- Contact on the belly of a robot vacuum cleaner, where a sprung dock pin brings 19 V at 0.6 A.
- The pin may land up to 8 mm off centre either way, and wipes the face at every docking.
- Seat: a flat plinth of 24.6 × 19.2 mm under a PC-ABS floor, 2.8 mm thick in all; it stands 0.7 mm proud of the trough round it.
- Two slots go through the floor, each 1.1 × 14.2 mm, centred 11.27 mm either side of the middle along the plinth's length.
- A 1.2 mm lead is soldered on from inside the robot.
- The contact must not work loose, and its edges must not catch the pin.
- Damp floors and household dust.
- 600,000 a year.

The pin's scatter sets the face: 23 × 18 mm still catches a pin that lands 8 mm off centre.

Brass C260, 0.46 mm thick, conducts well and bends sharply without cracking. Nickel plating keeps the wiped face from tarnishing. At 600,000 a year a progressive die makes it in one strip.

Both short ends bend up over a 0.5 mm inside radius, so a pin that strays sideways meets a round edge. The long edges, which it crosses at docking, are stamped; their burr must face the plastic. They stand 0.46 mm proud of the seat, and on a square corner there the pin could catch. So the die also coins a 0.3 mm radius on the wiped side, along these edges and round the face's corners. The face stays flat to 8.7 mm from its middle, still beyond the pin's 8 mm. Only beside the bends does the stamped edge stay square, 2.2 mm outside the pin's furthest landing. The flanges are 14 mm wide, 0.2 less than the slots. Near the floor's top each narrows to a 4 mm tag, which is folded inward and lies on the plastic. Face below and tags above clamp the floor between them, so no screw or glue is needed.

Each tag has a 1.2 mm hole for the solder joint. Either end can take the lead, so the piece fits both ways round. The lead must be soldered while its tag still stands upright, on the side that ends up on top, and the tag folded once it is cold. Solder melts near 220 °C, and on a folded tag it would soften the PC-ABS that the tag clamps, and so loosen the contact.

The part in CadQuery (millimetres):

```python
"""Charging pad."""

import math
import cadquery as cq

BELLY = 10
FLOOR = BELLY + 3
PAD_SIZE = (23, 18)
PAD = 0.46
PAD_SEAT_Z = 10.2
PAD_RADIUS, PAD_FLANGE, PAD_TAG = 0.5, (14, 2.6), (4, 7)  # widths and heights
PAD_COIN = 0.3  # radius on the wiped side of the face's stamped edges

half, corner, top = PAD_SIZE[0] / 2, PAD_RADIUS + PAD, PAD_TAG[1]
lying = FLOOR - PAD_SEAT_Z + PAD
fold = lying - PAD_RADIUS
straight = fold + math.pi / 2 * (PAD_RADIUS + PAD / 2)

# the channel, up to where the tags are bent
inside = (
    cq.Workplane("XY", origin=(0, 0, PAD))
    .box(PAD_SIZE[0] - 2 * PAD, PAD_SIZE[1] + 2, top, centered=(True, True, False))
    .edges("|Y and <Z")
    .fillet(PAD_RADIUS)
)
channel = (
    cq.Workplane("XY")
    .box(PAD_SIZE[0], PAD_SIZE[1], fold, centered=(True, True, False))
    .edges("|Y and <Z")
    .fillet(corner)
    .cut(inside)
)

# In (y, z): it stands in a slot of the floor, and ends in a solder tag.
(wide, low), (narrow, high) = PAD_FLANGE, PAD_TAG
pad_flange = (
    cq.Workplane("YZ")
    .moveTo(0, -1)
    .lineTo(wide / 2, -1)
    .lineTo(wide / 2, low - 0.8)
    .tangentArcPoint((wide / 2 - 0.8, low), relative=False)
    .lineTo(narrow / 2 + 0.5, low)
    .tangentArcPoint((narrow / 2, low + 0.5), relative=False)
    .lineTo(narrow / 2, high)
    .lineTo(0, high)
    .mirrorY()
    .extrude(half + 1, both=True)
)

# coined where the dock's pin crosses
face = (
    cq.Workplane("XY")
    .box(2 * (half - corner), PAD_SIZE[1], PAD, centered=(True, True, False))
    .edges("|Z")
    .fillet(1.5)
    .faces("<Z")
    .edges()
    .fillet(PAD_COIN)
)
pad = channel.intersect(pad_flange).union(face)

# the tags are bent down onto the floor
bend = (
    cq.Workplane("XZ", origin=(half - corner, 0, fold))
    .circle(corner)
    .circle(PAD_RADIUS)
    .extrude(narrow / 2, both=True)
    .intersect(
        cq.Workplane("XY", origin=(half - corner, 0, fold))
        .box(2, narrow + 2, 2, centered=(False, True, False))
    )
)
reach = high - straight
tip = half - corner - reach
tag = (
    cq.Workplane("XY", origin=(tip, 0, lying))
    .box(reach, narrow, PAD, centered=(False, True, False))
    .edges("|Z and <X")
    .fillet(1)
    .faces(">Z")
    .workplane(origin=(tip + 1.8, 0, 0))
    .hole(2 * 0.6)
)
for turn in (0, 180):
    for piece in (bend, tag):
        pad = pad.union(piece.rotate((0, 0, 0), (0, 0, 1), turn))

result = pad
```
